Trim for the muzzle of a toy dart launcher, made to be pushed on last and never taken off. Everything is measured forward from the launcher housing's flat end face, which has a radius of 24.9 mm.

A round snout, 34 mm across and 13.7 long, stands on that face. It is made of two shells. Each has a springy tab in its middle, 8 wide, 11 long and 1.8 thick, with a barb of radius 17.7 whose catching face lies at 12.6. The barbs slope toward the front.

The ring should look like tinted glass and hide the snout's sides. It sees drops onto hard floors, and a child may pull it with 90 N. The darts pass inside the snout and don't touch it. One per toy, 100,000 toys a year.

The tabs already do the snapping, so the ring can be a plain turned shape with no clips of its own. Injection-moulded polycarbonate gives the tinted look and survives drops.

It runs from 0.1 to 12.5 mm, which leaves 0.1 at each end between the housing and the barbs. Outside it narrows from radius 22.6 to about 21, with a rounded front edge. Inside, only a lip 2.5 mm long touches the snout, with a bore of 34.3. The rest is hollowed, which keeps the wall even. Polycarbonate cracks from sharp inside corners when it is dropped, so the corner where the lip meets that wall has a radius of 0.5 mm, about a third of the wall's 1.6 mm.

On the way in, the lip bends each tab by 17.7 − 17.15 = 0.55 mm. Over the 9.9 mm from the root of a 1.8 mm tab to its barb that is about 1.5% strain. Once home, the two barbs cover 2 x 8 x 0.55 = 9 mm² of the lip, so 90 N presses with 10 MPa. The lip also keeps the two shells together at their open end.

The model, in CadQuery:

```python
"""Muzzle ring. Z points forward, and the housing's end face lies at z = 95."""

import cadquery as cq

SNOUT_R = 17
MUZZLE_RING = ((22.6, 95.1), (20.6, 107.5))
MUZZLE_LIP = 2.5
ROOT_R = 0.5  # inside corner between lip and wall: polycarbonate cracks from a sharp one

(r0, s0), (r1, s1) = MUZZLE_RING
ring = (
    cq.Workplane("XZ")
    .polyline([
        (r0, s0),
        (r1 + 0.4, s1),
        (SNOUT_R + 0.15, s1),
        (SNOUT_R + 0.15, s1 - MUZZLE_LIP),
        (r1 - 0.9, s1 - MUZZLE_LIP),
        (r0 - 1.6, s0),
    ])
    .close()
    .revolve(360, (0, 0, 0), (0, 1, 0))
)
# outer front edge
ring = ring.faces(">Z").edges(cq.selectors.RadiusNthSelector(-1)).fillet(2.5)
# root of the lip
ring = ring.faces("%PLANE").faces(">Z[1]").edges(cq.selectors.RadiusNthSelector(-1)).fillet(ROOT_R)

result = ring
```
